Helium returning from cryopumps arrives in pulses. An upright surge tank smooths them before the compressor. Please design the tank's cylindrical body.

- Ends: closed by domed steel heads, 110.4 mm outside diameter, which enter the body by 8 mm.
- Connections: five, each with an 18.95 mm spigot, in one vertical line at 22.6, 77.6, 127.6, 177.6 and 227.6 mm above the body's lower end.
- Volume: at least half a second of the return flow of 3.9 L/s.
- Pressure: 8 bar in use, 29.6 bar at worst.
- Room: 75 mm all round from the tank's axis.
- Contents: clean helium with a little oil; nothing may flake off inside. The room is at 10 to 38 °C.
- Quantity: 2,000 a year.

Drawn tube, 114.3 mm in diameter with a 2.6 mm wall, is already round and has no long seam to weld. It only needs sawing, boring at the ends and drilling. S235 takes the welds of heads and connections. The inside stays bare, so no paint can come loose.

Each end is bored to 110.7 mm for 8 mm. That leaves the head 0.3 mm of play, and the step stops it at the right depth. A short chamfer leads it in.

At 29.6 bar the plain wall carries 2.96 × 109.1 / 5.2 = 62 MPa. Where the heads lap in, 1.8 mm remain, or 91 MPa. The row of ports is the weakest place: between 19.05 mm holes 50 mm apart only 31 mm of wall is left, so the stress there is 62 × 50 / 31 = 100 MPa before the welded connections help. S235 yields at 235.

A length of 272.6 mm holds 2.5 L, above the 2 L asked for.

CAD program (OpenSCAD, mm):

```openscad
// Surge shell.

$fn = 192;

DECK_Z = 95;
BASE_T = 3.04;
VESSEL_D = 114.3;
VESSEL_T = 2.6;
HEAD_H = 40;
HEAD_LAP = 8;
VESSEL_SEAT = 48;
HEAD_SEAT = 110.7;
HEAD_D = 110.4;
SURGE_TOP = 400;
DRAIN_Z = 150;
UNLOADER_Z = 205;
RELIEF_Z = 255;
BYPASS_Z = 305;
GAS_Z = 355;
SPIGOT_HOLE = 19.05;

// How deep a dome sinks into a round hole.
function sag(crown, hole) = crown - sqrt(pow(crown, 2) - pow(hole, 2) / 4);

APEX_Z = DECK_Z + BASE_T - sag(HEAD_D, VESSEL_SEAT);
SHELL_Z = APEX_Z + HEAD_H - HEAD_LAP;
BRANCH_Z = [DRAIN_Z, UNLOADER_Z, BYPASS_Z];

// Revolves corners [diameter, z] about z.
module turned(profile) {
    rotate_extrude()
        polygon([for (p = profile) [p[0] / 2, p[1]]]);
}

ports = concat(BRANCH_Z, [RELIEF_Z, GAS_Z]);
length = round((SURGE_TOP - SHELL_Z) * 100) / 100;
bore = VESSEL_D - 2 * VESSEL_T;

// The bored steps of the lower and the upper end, from the mouth inward.
lower = [
    [HEAD_SEAT + 1, 0],
    [HEAD_SEAT, 1],
    [HEAD_SEAT, HEAD_LAP],
    [bore, HEAD_LAP]
];
upper = [
    [HEAD_SEAT + 1, length],
    [HEAD_SEAT, length - 1],
    [HEAD_SEAT, length - HEAD_LAP],
    [bore, length - HEAD_LAP]
];

difference() {
    turned(concat(
        [[VESSEL_D, length], [VESSEL_D, 0]],
        lower,
        [for (i = [len(upper) - 1 : -1 : 0]) upper[i]]
    ));

    for (z = ports)
        translate([0, 0, z - SHELL_Z])
            rotate([90, 0, 0])
                cylinder(d = SPIGOT_HOLE, h = VESSEL_D);
}
```
